- Closes a small barrel that holds the steel ballast of a pool cleaner, for good. Water must stay out, or the steel rusts.
- Datum: the barrel's open end face. The barrel is ABS, 32.3 mm across outside at that face. Its bore is 28.0 mm there and narrows by 0.55 degrees a side going in.
- The ballast is a sawn bar 18 mm across, 74 g, standing in the middle. Its end lies 0.5 mm below the face, and the saw's tolerance uses up that gap.
- Ribs in the bore begin 9.5 mm below the face.
- 0.3 bar of water outside, chlorine, sun, knocks against pool walls.
- 50,000 a year.

Because the barrel is ABS, the cap is ABS too and is solvent welded; a screw or snap cap would need a seal. The grade is UV-stabilised, because plain ABS turns brittle in the sun.

It is a disc 2 mm thick, flush with the barrel's outside, with a ring-shaped spigot below. The spigot is 27.9 mm across and 3 mm long, so it centres the cap and adds a second weld face inside the bore. Its inside is 23.9 mm, which clears the 18 mm bar, and it ends well above the ribs. The disc's underside is level with the barrel's face and so keeps the 0.5 mm for the saw.

At 0.3 bar the disc sees about 1.24 x 0.03 x 14²/2² = 1.8 MPa, which is little for ABS. The outer edge has a 1 mm chamfer. The injection mould parts at the weld face.

CAD program (CadQuery, mm):

```python
"""Weight cap. Welded onto the barrel; it stops short of the weight by the saw's tolerance"""

import math
import cadquery as cq

DRAFT = 1                   # on faces that a mould half leaves
CORE_DRAFT = 0.55           # on long cores
FLANK = 3                   # inside the spigot
LEAD_IN = 0.6
BARREL_R = 16.5
BARREL_L = 42
BARREL_WALL = 2.5
BARREL_EDGE = 1
CAP_T, CAP_SPIGOT = 2, 3


def lean(length, angle=DRAFT):
    return length * math.tan(math.radians(angle))


def barrel_radius(at):
    return BARREL_R - BARREL_WALL - lean(BARREL_L / 2 - at, CORE_DRAFT)


r, spigot = BARREL_R - lean(BARREL_L / 2), barrel_radius(BARREL_L / 2 - CAP_T - CAP_SPIGOT)
cap = (
    cq.Workplane("XZ")
    .polyline([
        (0, 0),
        (spigot - CAP_T, 0),
        (spigot - CAP_T + lean(CAP_SPIGOT, FLANK), -CAP_SPIGOT),
        (spigot - LEAD_IN, -CAP_SPIGOT),
        (spigot, LEAD_IN - CAP_SPIGOT),
        (spigot, 0),
        (r, 0),
        (r, CAP_T - BARREL_EDGE),
        (r - BARREL_EDGE, CAP_T),
        (0, CAP_T),
    ])
    .close()
    .revolve(360, (0, 0), (0, 1))
)

result = cap
```
